A toy quadcopter of 110 g lands on four of these, often hard, and sometimes on one alone after a 1 m fall (about 1.1 J). They must not scratch a wooden floor or slip out in use.

Each sits under a hollow leg of hard plastic. The leg's flat underside is 2.8 mm above the floor and 1.1 mm thick, with a round 3.4 mm hole in it. Above the hole there is free room 5 mm across and 4 mm high. The underside is rounded, about 8 mm long and wide, and narrows toward one end.

Fitting is by hand from below, before the leg goes on the aircraft, with no glue and no tool. Yearly need: 240,000.

Soft contact and fitting by hand both point to one elastic piece, so I mould it in TPE. The pad is 7 mm across and 2.8 mm high, which fills the height under the leg and about covers its underside. A 1.1 mm radius on the lower rim lets it slide over carpet instead of catching.

The stem is 3.4 mm, the size of the hole, and 1.1 mm long, the thickness of the floor it passes through. Above it a barb of 4.1 mm stands 0.35 mm over the hole's edge all round. Its tip tapers to 2.4 mm, so it finds the hole and squeezes through under a thumb.

Landing pushes the pad against the leg, and the barb only has to stop it from falling out. The same softness lets the barb strip from the mould without slides.

The part in OpenSCAD (millimetres):

```openscad
// Foot.

$fn = 96;

POD_BOTTOM = 2.8;
FOOT_D = 7;
FOOT_R = 1.1;
POD_FLOOR = 1.1;
FOOT_STEM = 3.4;
FOOT_BARB = 4.1;
FOOT_TIP = 2;

neck = POD_BOTTOM + POD_FLOOR;

function arc(c, r, from, to, n = $fn / 4) =
    [for (i = [0 : n]) let (a = from + (to - from) * i / n) c + r * [cos(a), sin(a)]];

module profile() {
    polygon(concat(
        [[0, 0]],
        arc([FOOT_D / 2 - FOOT_R, FOOT_R], FOOT_R, -90, 0),
        [
            [FOOT_D / 2, POD_BOTTOM], [FOOT_STEM / 2, POD_BOTTOM], [FOOT_STEM / 2, neck],
            [FOOT_BARB / 2, neck], [FOOT_BARB / 2, neck + 0.4],
            [FOOT_STEM / 2 - 0.5, neck + FOOT_TIP], [0, neck + FOOT_TIP]
        ]
    ));
}

module foot() {
    rotate_extrude() profile();
}

foot();
```
